A spray boom folds forward on the drone's rear leg by 124°. You design the moving half of its knuckle, which also holds the boom's tube.

Datum: the upright pivot, an M10 bolt, at mid-height. The boom's axis passes through it and rises outwards by 7°.
- Fixed fork: a level slot 20 mm high, its floor 25 mm behind the pivot. Its cheeks end 24 mm from the pivot on the boom's side.
- Friction discs: 1.5 mm thick, one above and one below your part, squeezed by 3 kN.
- End stop: an 8 mm dowel held in your part, 15.5 mm behind the pivot, runs in curved slots in the fork.
- Boom: carbon tube, 25 mm outside, 1.5 mm wall, starting 60 mm from the pivot.

A hard landing bends the knuckle by about 35 N m. Spray everywhere. Two per aircraft: 600 a year.

Most of this part is round about the boom's axis, so it is turned from 50 mm bar in 6061-T6. Only the tongue is milled, with the blank on an angle plate at 7°. That puts the boom's rise into the sleeve and leaves the pivot upright.

The tongue is 17 mm thick, which fills the slot with the two discs. Its round end has a 23 mm radius and stays 2 mm off the slot's floor. The full body starts 26 mm out, clear of the cheeks as it swings. At the pivot hole, bending gives 35,000 / ((46 - 10.1) × 17² / 6) = 20 MPa. The dowel's hole is 0.03 mm under size, for a press fit.

The tube is bonded for 75 mm in a 25.1 mm bore and stops on a shoulder at 60 mm. Outside, the sleeve tapers towards its mouth, which saves weight and eases the step in stiffness into the carbon. A large step remains: 3 mm from the mouth, the sleeve still has 14 times the tube's second moment of area. The tube bears it, as even the full 35 N m would stress it to only 35,000 / 614 = 57 MPa. A short bore behind the shoulder takes out weight. The sleeve is anodised before the tube is bonded in, because bare aluminium corrodes against carbon fibre in the spray.

The model, in build123d:

```python
"""Boom sleeve. Along its tube; the tongue is square to the pin, which leans by the boom's rise."""

from math import radians, sin, tan
from build123d import *

BRACE_D = 25
BRACE_WALL = 1.5
BOOM_RISE = 7
KNUCKLE_R = 24
KNUCKLE_SLOT = 20
KNUCKLE_STOP = 15.5
KNUCKLE_BORE = 10.1
TONGUE_R, STOP_D, FRICTION_T = 23, 8, 1.5
BOOM_SLEEVE_D = 50
BOOM_SLEEVE_L = 135
BOOM_HOLLOW = 38
BOOM_START = 60
TIGHT = 0.03     # a dowel's hole is reamed this much under size
CUT = Mode.SUBTRACT


def outline(corners, on=Plane.XY):
    """A polygon; a third number rounds that corner."""
    points = [Vector(*c[:2]) for c in corners]
    if sum(a.cross(b).Z for a, b in zip(points, points[1:] + points[:1])) < 0:
        return outline(corners[::-1], on)
    runs = []
    for k, (corner, at) in enumerate(zip(corners, points)):
        back, ahead = (points[k - 1] - at).normalized(), (points[(k + 1) % len(points)] - at).normalized()
        half, r = radians(back.get_angle(ahead)) / 2, sum(corner[2:])
        runs.append([at + back * r / tan(half), at + (back + ahead).normalized() * r * (1 / sin(half) - 1), at + ahead * r / tan(half)] if r else [at])
    with BuildSketch(on) as sketch:
        with BuildLine():
            for run, following in zip(runs, runs[1:] + runs[:1]):
                if len(run) > 1:
                    ThreePointArc(*run)
                Line(run[-1], following[0])
        make_face()
    return sketch.sketch


def disc(x, y, d, mode=Mode.ADD):
    with Locations((x, y)):
        Circle(d / 2, mode=mode)


def block(x0, x1, y0, y1, z0, z1, mode=Mode.ADD):
    with Locations(((x0 + x1) / 2, (y0 + y1) / 2, (z0 + z1) / 2)):
        Box(abs(x1 - x0), abs(y1 - y0), abs(z1 - z0), mode=mode)


def boom_sleeve_profile():
    r, seat = BOOM_SLEEVE_D / 2, BRACE_D / 2 + 0.05
    return [(-KNUCKLE_R - 1, 0), (-KNUCKLE_R - 1, r), (BOOM_START, r), (BOOM_SLEEVE_L - 3, r - 5), (BOOM_SLEEVE_L, r - 8), (BOOM_SLEEVE_L, seat + 0.5), (BOOM_SLEEVE_L - 0.5, seat),
            (BOOM_START, seat), (BOOM_START, BRACE_D / 2 - BRACE_WALL), (BOOM_HOLLOW, BRACE_D / 2 - BRACE_WALL), (BOOM_HOLLOW, 0)]


def boom_sleeve_blank():
    with BuildPart() as part:
        revolve(outline(boom_sleeve_profile()), Axis.X)
    return part.part


level = Rot(0, BOOM_RISE, 0)
with BuildPart() as waste:
    block(-50, KNUCKLE_R + 2, -40, 40, -40, 40)
    with BuildSketch(Plane.XY.offset(FRICTION_T - KNUCKLE_SLOT / 2)):
        Circle(TONGUE_R)
        add(outline([(0, -TONGUE_R), (40, -KNUCKLE_R - 4), (40, KNUCKLE_R + 4), (0, TONGUE_R)]))
        disc(0, 0, KNUCKLE_BORE, CUT)
        disc(-KNUCKLE_STOP, 0, STOP_D - TIGHT, CUT)
    extrude(amount=KNUCKLE_SLOT - 2 * FRICTION_T, mode=CUT)
with BuildPart() as part:
    add(boom_sleeve_blank())
    add(level * waste.part, mode=CUT)

result = part.part
```
